An ultrasonic disc, 16 mm across and 0.7 mm thick at its edge, turns water into mist at the tail of a toy. This part holds the disc by its edge, keeps the water on one side and lets the disc vibrate at 108 kHz. It lies in a round seat 17.7 mm across and 2.6 mm deep, and a flat grille, solid outside a radius of 7.4 mm, is screwed down on it. The head of water is at most 25 mm, or 0.25 kPa. On the dry side a lead is soldered to the disc 5.6 mm from its centre, in a joint 0.8 mm in radius, and two 0.6 mm leads pass out over the edge at one place. It stays wet for hours at room temperature. We use 100,000 a year.

The disc must be held without being damped, and a hard clamp would stop it vibrating. I choose silicone, which stays soft in water, compression moulded as one ring with a U-shaped section. It is soft enough to strip off the core that forms its groove, and to stretch over the disc.

The groove is 0.7 mm wide and grips the outer 1.6 mm of the disc. The 12.8 mm bore is as small as the solder joint allows, since the joint's foot reaches 5.6 + 0.8 = 6.4 mm from the centre.

At 0.25 kPa little pressure is needed, so the faces don't seal over their full width. Each has one narrow lip, 0.25 mm high at a radius of 7.8 mm, where the grille is solid. Closing the 2.6 mm seat flattens the lips by 0.5 mm in all, with far less force than squeezing the whole ring.

A notch 2.2 mm wide in the dry cheek lets the leads out. It starts 6.2 mm from the centre, inside the bore's radius of 6.4 mm, and runs out through the rim. A notch that starts at 6.8 mm would leave a wall 0.4 mm thick between it and the bore, which would shut the leads in. The wet lip is unbroken.

The part in build123d (millimetres):

```python
"""Seal."""

from functools import cache
from build123d import *

DISC_D = 16
FOIL_T = 0.15
CERAMIC_T = 0.55
SEAL_D, SEAL_BORE, SEAL_L = 17.7, 12.8, 2.6
SEAL_LIP_R, SEAL_SQUEEZE, LEAD_ANGLE, LEAD_NOTCH = 7.8, 0.25, 20, 2.2
UP = (Align.CENTER, Align.CENTER, Align.MIN)
CUT = Mode.SUBTRACT


def spun(points, start=0, arc=360):
    """A body revolved about z from its (radius, height) corners."""
    with BuildPart() as body:
        with BuildSketch(Plane.XZ.rotated((0, 0, start))):
            Polygon(*points, align=None)
        revolve(axis=Axis.Z, revolution_arc=arc)
    return body.part


def turned(points, start=0, arc=360, mode=Mode.ADD):
    add(spun(points, start, arc), mode=mode)


@cache
def make_seal():
    """A U-section ring round the disc's edge with a narrow lip on each face, drawn unsqueezed."""
    cheek = (SEAL_L - FOIL_T - CERAMIC_T) / 2
    bore, rim, out = SEAL_BORE / 2, DISC_D / 2, SEAL_D / 2
    dry = ((rim, -cheek), (bore, -cheek), (bore, 0), (SEAL_LIP_R - 0.45, 0), (SEAL_LIP_R - 0.2, SEAL_SQUEEZE), (SEAL_LIP_R + 0.2, SEAL_SQUEEZE), (SEAL_LIP_R + 0.45, 0), (out - 0.3, 0), (out, -cheek))
    with BuildPart() as seal:
        turned((*dry, *[(r, -SEAL_L - z) for r, z in dry[::-1]]))
        with Locations((0, 0, -cheek)), PolarLocations(rim, 1, LEAD_ANGLE - 90):  # the leads leave on the dry side
            Box(3.6, LEAD_NOTCH, 2, align=UP, mode=CUT)  # from inside the bore out through the rim
    return seal.part


result = make_seal()
```
